- Winds the tendon that closes one finger of a robotic hand.
- Sits on a micro servo's output: 21-tooth spline, 4.8 mm across and 3 mm high, with an M2 thread in its end. The servo turns 270° at most.
- The tendon is a 0.6 mm braided line. Closing the finger takes in 26 mm, and its end must be anchored on the spool.
- Pull: 17 N in work, 42 N at stall.
- It turns inside a fixed round well of 13.3 mm bore, above the servo's fixed 11.2 mm collar, which ends at the spline's foot. A cover lies 6.5 mm above that foot.
- 100 a year, five to a hand.

Travel sets the size. To take in 26 mm within 270° the line must lie at a radius of at least 26 / 4.71 = 5.5 mm, and every extra millimetre costs pull. An 11 mm core puts the line's centre at 5.8 mm and uses 257°. At stall the spline then carries 42 × 5.8 = 244 N mm.

Turned acetal gives smooth rims for the line, and the spline is broached into it. The rims are 12.8 mm across, 0.9 mm above the core, and clear the well by 0.25 mm, too little for the line to slip through.

The spool is 3.8 mm thick: a 2.7 mm deep bore under a 1.1 mm web that the M2 screw clamps. Teeth that ran right up to the web couldn't be broached: the tool would have no run-out and the chips no room. So a relief 5 mm across and 0.6 mm long is turned under the web before broaching; it clears the 4.83 mm across the broached teeth. That leaves 2.1 mm of spline, 1.8 mm of it beyond the lead-in, and at stall its flanks bear under 15 N/mm², well within acetal's strength. A 1.2 mm eye drilled along the axis at 5.1 mm radius just breaks into the groove, so the knotted line comes out where it winds.

The part in CadQuery (millimetres):

```python
"""Spool. Broached for the servo's 21-tooth spline and held by its screw; the tendon runs through the eye and is knotted on the top face, clear of the servo's collar.
z = 0 is the spool's underside, 0.3 mm above the spline's foot."""

import math
import cadquery as cq

MICRO = dict(length=23.6, width=11.6, ears=33, ear_t=2.5, pitch=28.6, across=0, hole=2.2, up=6.8, down=15.2, axis=6,
             collar=11.2, collar_h=4, gear=5.6, spline=4.8, teeth=21, spline_h=3, screw=2, wire=1.1)
SPOOL_D, SPOOL_CORE, SPOOL_T, SPOOL_GROOVE, SPOOL_BORE, SPOOL_WEB, SPOOL_HOLE = 12.8, 11, 3.8, 1.5, 4.35, 1.1, 2.2
SPOOL_EYE = 1.2
SPOOL_EYE_R = 5.1
SPOOL_RELIEF_D, SPOOL_RELIEF_L = 5, 0.6  # under the web, turned before broaching: run-out for the tool and room for chips
SPLINE_ROOT = 0.9
SPLINE_PLAY = 0.03
LEAD_IN = 0.3


def serration(servo, play=0.0):
    """The corners of a servo's spline."""
    tip, step = servo["spline"] / 2, math.pi / servo["teeth"]
    radii = [tip * (SPLINE_ROOT if k % 2 else 1) + play / 2 for k in range(2 * servo["teeth"])]
    return [(radius * math.cos(k * step), radius * math.sin(k * step)) for k, radius in enumerate(radii)]


flange = (SPOOL_T - SPOOL_GROOVE) / 2
teeth_end = SPOOL_T - SPOOL_WEB - SPOOL_RELIEF_L

spool = (
    cq.Workplane("XZ")
    .polyline([
        (SPOOL_BORE / 2 + LEAD_IN, 0), (SPOOL_D / 2, 0), (SPOOL_D / 2, flange), (SPOOL_CORE / 2, flange), (SPOOL_CORE / 2, SPOOL_T - flange),
        (SPOOL_D / 2, SPOOL_T - flange), (SPOOL_D / 2, SPOOL_T), (SPOOL_HOLE / 2, SPOOL_T), (SPOOL_HOLE / 2, SPOOL_T - SPOOL_WEB),
        (SPOOL_RELIEF_D / 2, SPOOL_T - SPOOL_WEB), (SPOOL_RELIEF_D / 2, teeth_end), (SPOOL_BORE / 2, teeth_end), (SPOOL_BORE / 2, LEAD_IN),
    ])
    .close()
    .revolve(360, (0, 0, 0), (0, 1, 0))
)

spline = (
    cq.Workplane("XY")
    .polyline(serration(MICRO, SPLINE_PLAY))
    .close()
    .extrude(teeth_end + SPOOL_RELIEF_L / 2)  # runs out in the relief
)
eye = cq.Workplane("XY").center(SPOOL_EYE_R, 0).circle(SPOOL_EYE / 2).extrude(SPOOL_T)

result = spool.cut(spline).cut(eye)
```
